The flat back of a sealed gas tank, a stainless wall 2.5 mm thick, 880 mm high and 591 mm wide between the sides, would bulge under dry air at 0.02 MPa above atmosphere, so it needs a stiffener across its inside at 290 and at 590 mm above the tank's floor. Each one supports a strip of wall about 295 mm high, and it enters the tank with the wall, which is closed last from the rear. Inside, the side walls' own stiffeners, which stand 30 mm in from each side, stop 15 mm in front of this wall, and a switch plate stops 20 mm in front of it; 600 are needed a year.

Only 15 mm of depth is free at the ends, so the rib is a flat channel, 70 mm wide and 14 mm deep, with its open side on the wall. Once welded on, channel and wall form a closed box 16.5 mm deep, far stiffer than the channel alone.

The gas loads it with 0.02 × 295 = 5.9 N/mm. Taken as a beam on two supports, it sees 5.9 × 591² / 8 = 258 N·m at mid-span. With the box's section modulus of 2,180 mm³ that is 118 MPa, below the 205 MPa or so at which 304 yields. The bare wall, spanning the width in bending alone, would see 0.02 × 591² / 8 / (2.5² / 6) = 840 MPa.

The rib is 584 mm long, which leaves 3.5 mm at each end as the wall is brought in. It is laser-cut and folded from 2.5 mm stainless 304, the same metal and thickness as the wall, so both heat evenly in the weld.

The model, in build123d:

```python
"""VT back rib."""

from functools import cache
from math import atan2, cos, degrees, radians, sin
from build123d import *

def polar(r, angle, about=(0, 0)):
    return (about[0] + r * cos(radians(angle)), about[1] + r * sin(radians(angle)))


def heading(start, end):
    return degrees(atan2(end[1] - start[1], end[0] - start[0]))


def both(size, about=0):
    return (about - size, about + size)


WALL = 2.5
VT_BACK_RIB = (584, 70, 14)


def outline(points):
    """A polygon; a third number rounds that corner."""
    corners = [p[:2] for p in points]
    if sum(a[0] * b[1] - a[1] * b[0] for a, b in zip(corners, corners[1:] + corners[:1])) < 0:
        corners.reverse()
    with BuildSketch() as sketch:
        Polygon(*corners, align=None)
        for u, v, r in (p for p in points if len(p) == 3):
            fillet(sketch.vertices().sort_by_distance((u, v, 0))[0], r)
    return sketch.sketch


def strip(points, t, r=None):
    """Section of bent sheet. The points follow the face that is outside at the first bend; r is the inside radius."""
    r = r or t
    ways = [heading(a, b) for a, b in zip(points, points[1:])]
    turns = [(b - a + 180) % 360 - 180 for a, b in zip(ways, ways[1:])]
    side = 90 if turns[0] > 0 else -90
    face, back = [points[0]], [polar(t, ways[0] + side, points[0])]
    for point, way, turn in zip(points[1:], ways, turns):
        outside = turn * side > 0
        face.append((*point, r + t * outside))
        back.append((*polar(t / cos(radians(turn / 2)), way + turn / 2 + side, point), r + t * (not outside)))
    return outline(face + [points[-1], polar(t, ways[-1] + side, points[-1])] + back[::-1])


def pad(sketch, start, end, axis="z", mode=Mode.ADD):
    """Extrudes along an axis; the sketch's u and v are the two other axes, in alphabetical order."""
    low, high = sorted((start, end))
    plane = {"x": Plane.YZ.offset(low), "y": Plane.XZ.offset(-high), "z": Plane.XY.offset(low)}[axis]
    extrude((plane * sketch).faces(), high - low, dir=plane.z_dir, mode=mode)


def rib(length, w, high):
    with BuildPart() as piece:
        pad(strip([(-w / 2, 0), (-w / 2, high), (w / 2, high), (w / 2, 0)], WALL), *both(length / 2), "x")
    return piece.part


@cache
def make_vt_back_rib():
    return rib(*VT_BACK_RIB)


result = make_vt_back_rib()
```
